- One of two equal fingers on a parallel air gripper that lifts cartons by a fin, 2 mm thick and 20 mm high.
- Datum, with the finger pointing up: the upper of two M4 threads in the jaw's outer face. The other is 8 mm lower. The jaw is 10 mm wide and ends 5 mm above the datum; the gripper's body ends 16 mm below it.
- With the gripper open, the jaw's face is 17 mm from the middle plane. It closes by 5 mm.
- The fin is held between 14 and 32 mm above the datum. A rubber sleeve, 1.5 mm thick and 2 mm at its closed upper end, will be bonded over the finger there. Shut on nothing, the rubber faces should almost meet.
- Each finger presses with 42 N.
- The hand counts toward the robot's payload, so keep it light.
- Indoors, wiped clean. 3,000 a year.

The jaw's face stays 12 mm from the middle when shut, so a straight finger would never reach a 2 mm fin. I crank it inward by 10.3 mm. With its rubber the grip face then stops 0.2 mm from the middle.

The finger is milled from sawn 6061-T6 flat bar: one cut makes the seat on the jaw, another the back of the tip. What remains is two 4 mm legs joined by a step 5 mm high. It is 14 mm wide and 44 mm long, and starts 2 mm clear of the gripper's body.

The weakest section is at the upper screw hole. There 42 N acts 23 mm away, and the 9.5 x 4 mm that is left bends with 42 x 23 / 25.3 = 38 MPa, far below what this alloy bears. Two screws through 4.5 mm holes keep the finger from turning. The square tip fits the rubber sleeve, and anodising keeps it clean.

CAD program (OpenSCAD, mm):

```openscad
/* Finger, drawn with the gripper open: z points up the finger, y outward from the middle plane. The datum, the upper thread in the jaw's face, lies at (0, 17, 102). */

$fn = 96;

CLEAR = 4.5;  // screw holes, M4

JAW_Y = 17;
FINGER_SIZE = [14, 4, 44];
FINGER_Z = 88;
FINGER_SCREWS = [[0, 94], [0, 102]];
FINGER_KNEE = [108, 113];
FINGER_TIP = 6.7;  // the fingers are cranked inward, so that their pads close on the fin of a carton

FINGER_BACK = JAW_Y + FINGER_SIZE[1];
FINGER_END = FINGER_Z + FINGER_SIZE[2];

eps = 0.01;

// The cranked side view, in y and z
module side() {
    polygon([
        [JAW_Y, FINGER_Z],
        [FINGER_BACK, FINGER_Z],
        [FINGER_BACK, FINGER_KNEE[1]],
        [FINGER_TIP + FINGER_SIZE[1], FINGER_KNEE[1]],
        [FINGER_TIP + FINGER_SIZE[1], FINGER_END],
        [FINGER_TIP, FINGER_END],
        [FINGER_TIP, FINGER_KNEE[0]],
        [JAW_Y, FINGER_KNEE[0]]
    ]);
}

module finger() {
    difference() {
        rotate([90, 0, 90])
            linear_extrude(FINGER_SIZE[0], center = true)
                side();

        // screw holes
        for (spot = FINGER_SCREWS)
            translate([spot[0], JAW_Y - eps, spot[1]])
                rotate([-90, 0, 0])
                    cylinder(d = CLEAR, h = FINGER_SIZE[1] + 2 * eps);
    }
}

finger();
```
